- Anchors an oud's 11 strings on its thin spruce top and drives the top.
- Datum: the middle of the front edge, on the top's surface. The strings leave here toward the neck, 9 mm up.
- String positions across: a single one at -41.25 mm, then pairs centred on -24.75, -8.25, 8.25, 24.75 and 41.25 mm, 3.2 mm apart within a pair.
- The strings are 0.6 to 1.0 mm thick. They are tied on by hand and replaced often.
- Together they pull 490 N forward, without a break.
- Room on the top: 140 mm across and 35 mm back from the front edge.
- It must be light, since it moves with the top.
- Yearly need: 300.

Each string goes through a hole, loops back over a bar and locks under its own pull, so there are no pins or metal to add mass. Rosewood is hard enough that thin strings don't saw into it quickly.

The bar is 106 mm wide at the front, 11 mm deep and 12 mm high. The holes are 1.6 mm, which leaves 2.2 mm of wood above them and 1.6 mm between the two of a pair. The top edges are rounded to 1.5 mm where the loops bear.

Pulling 9 mm above the glue, the strings try to lift the rear edge. So a foot 4 mm high spreads behind the bar, to more than 20 mm back from the front. It more than doubles the bar's 1,130 mm² of glue, on which the shear alone would be 0.43 MPa. The foot's wavy rear edge is for looks. The piece is routed, and the holes are drilled in a jig.

CAD program (FreeCAD, mm):

```python
"""Bridge. The tie bar's front is y = 0; the foot spreads behind it."""

import math
import FreeCAD as App
import Part
from FreeCAD import Vector

BAR_W = 106
BAR_L = 11
BAR_H = 12
BAR_SLANT = 75
FOOT_H = 4
BRIDGE_R = 1.5
FOOT_WAVE, FOOT_HORNS = [(-63, -30), (-46, -23), (-25, -21.5), (5, -26), (35, -30.5), (54, -26), (64, -18)], (18, 30)  # the horns' radii
STRINGS = [(-2.5, 0), *[(course - 1.5, side) for course in range(5) for side in (-0.5, 0.5)]]
BRIDGE_PITCH = 16.5
BRIDGE_PAIR = 3.2
BRIDGE_X = [BRIDGE_PITCH * course + BRIDGE_PAIR * side for course, side in STRINGS]
STRING_HOLE = 1.6
STRING_H = 9


def tan(degrees):
    return math.tan(math.radians(degrees))


def horn(start, end, radius):
    """An arc that bulges to the right on the way from start to end."""
    chord = end - start
    sag = radius - math.sqrt(radius**2 - (chord.Length / 2) ** 2)
    outward = Vector(chord.y, -chord.x, 0).normalize()
    return Part.Arc(start, (start + end) * 0.5 + outward * sag, end).toShape()


heel = BAR_W / 2 - BAR_L / tan(BAR_SLANT)
heel_left = Vector(-heel, -BAR_L, 0)
heel_right = Vector(heel, -BAR_L, 0)

front_left = Vector(-BAR_W / 2, 0, 0)
front_right = Vector(BAR_W / 2, 0, 0)
outline = Part.makePolygon([front_left, heel_left, heel_right, front_right, front_left])
tie_bar = Part.Face(outline).extrude(Vector(0, 0, BAR_H))
top_edges = [edge for edge in tie_bar.Edges if edge.BoundBox.ZMin > BAR_H / 2]
tie_bar = tie_bar.makeFillet(BRIDGE_R, top_edges)

wave_points = [Vector(x, y, 0) for x, y in FOOT_WAVE]
wave = Part.BSplineCurve()
wave.interpolate(wave_points)
foot_outline = Part.Wire([
    wave.toShape(),
    horn(wave_points[-1], heel_right, FOOT_HORNS[1]),
    Part.LineSegment(heel_right, heel_left).toShape(),
    horn(heel_left, wave_points[0], FOOT_HORNS[0]),
])
foot = Part.Face(foot_outline).extrude(Vector(0, 0, FOOT_H))

string_holes = [
    Part.makeCylinder(STRING_HOLE / 2, BAR_L, Vector(x, 0, STRING_H), Vector(0, -1, 0))
    for x in BRIDGE_X
]

result = tie_bar.fuse(foot).cut(Part.makeCompound(string_holes)).removeSplitter()
Part.show(result)
```
